- Closes the service window under the inner arm of a ceiling-hung robot. Fitters open it to reach the shoulder's screws and cable tie.
- Datum: the shoulder axis, with x along the arm towards the elbow. The arm's underside is flat.
- Window: 102 x 76 mm, centred at x = 14, with 10 mm corners.
- Four M3 threads in the arm, at x = -47 and 80, y = ±41.5.
- A lamp with a 30 mm flange sits at x = -70, y = 0.
- The outer arm's tallest point passes 7 mm below the underside. The cover and its fasteners must stay clear.
- It carries only its own weight, while the arm swings at up to 414 deg/s.
- Dry indoor air; removed for repairs. We need 200 a year.

With only 7 mm below the arm, a flat sheet is the right shape. I laser-cut it from 1.5 mm 5052-H32, then tumble and anodise it. It needs no bends, and the aluminium keeps it light on a moving arm.

The plate is 139 x 94 mm, centred at x = 16.5. It overlaps the window by 9 mm at each side and by at least 16 mm at the ends. The end near the lamp stops at x = -53, 2 mm short of the lamp's flange.

Four 3.4 mm holes match the M3 threads, with their centres 6 mm from the ends. Button heads add 1.65 mm, so the lowest point is 3.15 mm below the arm. That leaves 3.85 mm for the passing arm. The 5 mm corners leave nothing sharp to catch a hand.

CAD program (build123d, mm):

```python
"""Arm 1 cover."""

from collections import namedtuple
from build123d import *

PITCH = {2.5: 0.45, 3: 0.5, 4: 0.7, 5: 0.8}
CLEAR = {2.5: 2.9, 3: 3.4, 4: 4.5, 5: 5.5}
Holes = namedtuple("Holes", "name at d z depth kind", defaults=("plain",))  # depth runs up from z if positive; kind: plain, flat, ream, tap, blind ream or blind tap


def pairs(xs, y):
    return [(x, side * y) for x in xs for side in (-1, 1)]


ARM1_COVER, ARM1_COVER_SCREWS, COVER_T = (16.5, 139, 94, 5), pairs((-47, 80), 41.5), 1.5
BOTTOM, TOP = (Align.CENTER, Align.CENTER, Align.MIN), (Align.CENTER, Align.CENTER, Align.MAX)


def rounded(middle, length, width, corner, z=0):
    with BuildSketch(Plane.XY.offset(z)) as outline:
        with Locations((middle, 0)):
            RectangleRounded(length, width, corner)
    return outline.sketch


def cut_holes(*groups):
    """Threads are plain at their major diameter; a blind one is drilled three pitches further."""
    for group in groups:
        steps = [(group.d, abs(group.depth))]
        if group.kind == "blind tap":
            steps.append((group.d - PITCH[group.d], abs(group.depth) + 3 * PITCH[group.d]))
        if group.kind == "blind ream":
            steps.append((round(group.d - 0.2, 1), abs(group.depth) + 0.6))
        with Locations(*[(x, y, group.z) for x, y in group.at]):
            for d, depth in steps:
                Cylinder(d / 2, depth, align=BOTTOM if group.depth > 0 else TOP, mode=Mode.SUBTRACT)


with BuildPart() as cover:
    extrude(rounded(*ARM1_COVER), COVER_T)
    cut_holes(Holes("screws", ARM1_COVER_SCREWS, CLEAR[3], 0, COVER_T))

result = cover.part
```
